Design the sheet that is stacked 90 mm long to form the stator of a three-phase servo motor. All sizes are from the shaft's axis. The stack is held in an aluminium bore of 100 mm and must stay tight with the winding at 130 °C. Inside turns an eight-pole rotor 56.6 mm across that puts about 0.86 T in the gap at up to 6,000 rpm. Twelve coils, each round one tooth, have 27 turns of 1.18 mm wire and are wound in place by a needle 2.2 mm wide. A 4 mm locating pin reaches in to a radius of 48.2 mm behind one tooth. End insulators have three pegs, 2.3 mm across at most, at 46.6 mm radius behind every fourth tooth. We need 2,160,000 a year.

More than two million identical sheets a year call for a progressive die and strip that already carries bonding varnish. M400-50A, 0.5 mm thick, is a compromise: thinner sheet would run cooler at 400 Hz but need more strokes.

The outside is 100.2 mm, 0.2 mm over the bore, for a shrink fit. The inside is 58 mm, which leaves 0.7 mm of air a side. Each of the 12 teeth is 8 mm wide and gathers 15.2 mm of bore, so it carries 0.86 × 15.2/8 = 1.6 T. The ring behind the slots takes half a tooth's flux and is 5.5 mm deep at mid-slot.

Slot openings of 3 mm let the 2.2 mm needle through. Three 2.6 mm holes take the pegs. A groove 4.1 mm wide, its floor 48 mm from the axis, clears the pin's tip by 0.2 mm.

The model, in CadQuery:

```python
"""Lamination."""

import math
import cadquery as cq

BORE = 100  # the aluminium bore that holds the stack
SHRINK_FIT = 0.2  # 0.165 at the top of H7, of which the aluminium loses 0.00114 a kelvin: tight up to 165 C
STATOR_PIN = (4, 8, 48.2, -135)  # the locating pin: across, long, its tip from the axis, its place along the shaft from the motor's flange face
SHEET = 0.5
STATOR_BORE = 58
SLOTS = 12
HALF_PITCH = math.radians(180 / SLOTS)
TOOTH_W = 8
SLOT_OPENING = 3
SLOT_TOP = 30.4  # along the slot's middle
SLOT_FLOOR = 44.6
PIN_GROOVE = (STATOR_PIN[0] + 0.1, STATOR_PIN[2] - 0.2)  # behind the tooth on -X: wide, floor from the axis
PEG_R = 46.6
PEG_HOLE = 2.6
PEGS = 3


def outline(points):
    """A closed outline, as thick as the sheet; a third number rounds that corner."""
    body = cq.Workplane("XY").polyline([p[:2] for p in points]).close().extrude(SHEET)
    for x, y, *radius in points:
        if radius:
            body = body.edges(cq.selectors.NearestToPointSelector((x, y, SHEET / 2))).fillet(radius[0])
    return body


def slot_half_width(s, gap=0):
    """From the slot's middle to a tooth's flank, or to a line that keeps a gap from it, at s from the axis."""
    return s * math.tan(HALF_PITCH) - (TOOTH_W / 2 + gap) / math.cos(HALF_PITCH)


def slot_points():
    """One slot about +X, with its opening run on into the bore."""
    half = [(STATOR_BORE / 2 - 1, SLOT_OPENING / 2), (SLOT_TOP, SLOT_OPENING / 2), (SLOT_TOP, slot_half_width(SLOT_TOP), 0.25), (SLOT_FLOOR, slot_half_width(SLOT_FLOOR), 0.8)]
    return [(s, -t, *corner) for s, t, *corner in half] + half[::-1]


def pin_groove_points():
    """Run on past the rim."""
    half, floor = PIN_GROOVE[0] / 2, -PIN_GROOVE[1]
    return [(-BORE / 2 - 0.5, -half), (floor, -half, 0.25), (floor, half, 0.25), (-BORE / 2 - 0.5, half)]


lamination = (
    cq.Workplane("XY")
    .circle((BORE + SHRINK_FIT) / 2)
    .circle(STATOR_BORE / 2)
    .polarArray(PEG_R, 0, 360, PEGS)
    .circle(PEG_HOLE / 2)
    .extrude(SHEET)
)
slot = outline(slot_points())
for i in range(SLOTS):
    lamination = lamination.cut(slot.rotate((0, 0, 0), (0, 0, 1), (i + 0.5) * 360 / SLOTS))
lamination = lamination.cut(outline(pin_groove_points()))

result = lamination
```
